A roughness tester draws a diamond tip along metal surfaces. This part slides on the work just ahead of the tip, and the tip's height is read against it.

- Work: machined metal, hardened steel included, flat or in bores down to 7 mm, traced lengthwise up to 17.5 mm at a time.
- Over peaks 0.25 mm apart along the trace, it may sink at most 0.5 µm between them.
- It must not catch on ridges in either direction of travel, nor scratch the work.
- Seat: a slot along the underside of a steel head, 1.25 mm wide, its ceiling 1.2 mm above the work and its mouth 0.4 mm above.
- Contact point: 1.1 mm behind the head's front face, 1.9 mm ahead of the tip.
- Length available: from that front face to the tip's clearance hole, 2.4 mm behind it.
- Load: up to 0.3 N when tracing; 4 N if the 400 g instrument is set down on it.
- Oil and dust, 0 to 40 °C.
- 2,000 a year.

Wear decides the material. A flat worn on the contact point would change the height the tip is read against, and the work may be hardened steel, so I use tungsten carbide. It is pressed and sintered close to shape. Sintering alone can miss the width by the slot's whole 0.05 mm of play, so the sides are ground to 1.2 mm, then the sole is ground and polished so that it doesn't scratch.

Along the trace the sole has a 40 mm radius. Between peaks 0.25 mm apart it sinks 0.25² / (8 x 40) = 0.0002 mm, or 0.2 µm. Across, the radius is 2 mm, tighter than the 3.5 mm of the smallest bore, so the middle touches and not the sides.

The ends are rounded to 0.5 mm to climb ridges both ways, and the edges of both sides, except along the back, to 0.15 mm.

The body is 1.2 mm wide, which leaves 0.025 mm a side for adhesive in the slot. At 1.2 mm high its flat back meets the ceiling and the sole stands 0.4 mm proud of the head. The 2.2 mm length stops 0.2 mm short of the tip's hole. A 4 N set-down puts 4 / (2.2 x 1.2) = 1.5 MPa on the back.

The model, in CadQuery:

```python
"""Skid. Crowned both ways, across more tightly than the smallest bore, with rounded ends and sides."""

import math

import cadquery as cq

SKID_W, SKID_L, SKID_H, SKID_R, SKID_CROSS_R, SKID_END_R, SKID_EDGE_R = 1.2, 2.2, 1.2, 40, 2, 0.5, 0.15


def skid_outline():
    end_z = SKID_R - math.sqrt(SKID_R**2 - (SKID_L / 2) ** 2)
    return (
        cq.Sketch()
        .segment((-SKID_L / 2, end_z), (-SKID_L / 2, SKID_H))
        .segment((SKID_L / 2, SKID_H))
        .segment((SKID_L / 2, end_z))
        .arc((SKID_L / 2, end_z), (0, 0), (-SKID_L / 2, end_z))
        .assemble()
        .vertices("<Y")
        .fillet(SKID_END_R)
    )


skid = (
    cq.Workplane("YZ")
    .placeSketch(skid_outline())
    .revolve(360, (0, SKID_CROSS_R, 0), (1, SKID_CROSS_R, 0))
    .intersect(cq.Workplane("XY").box(SKID_W, 2 * SKID_L, 2 * SKID_H))
)
skid = skid.faces("<X or >X").edges("not >Z").fillet(SKID_EDGE_R)

result = skid
```
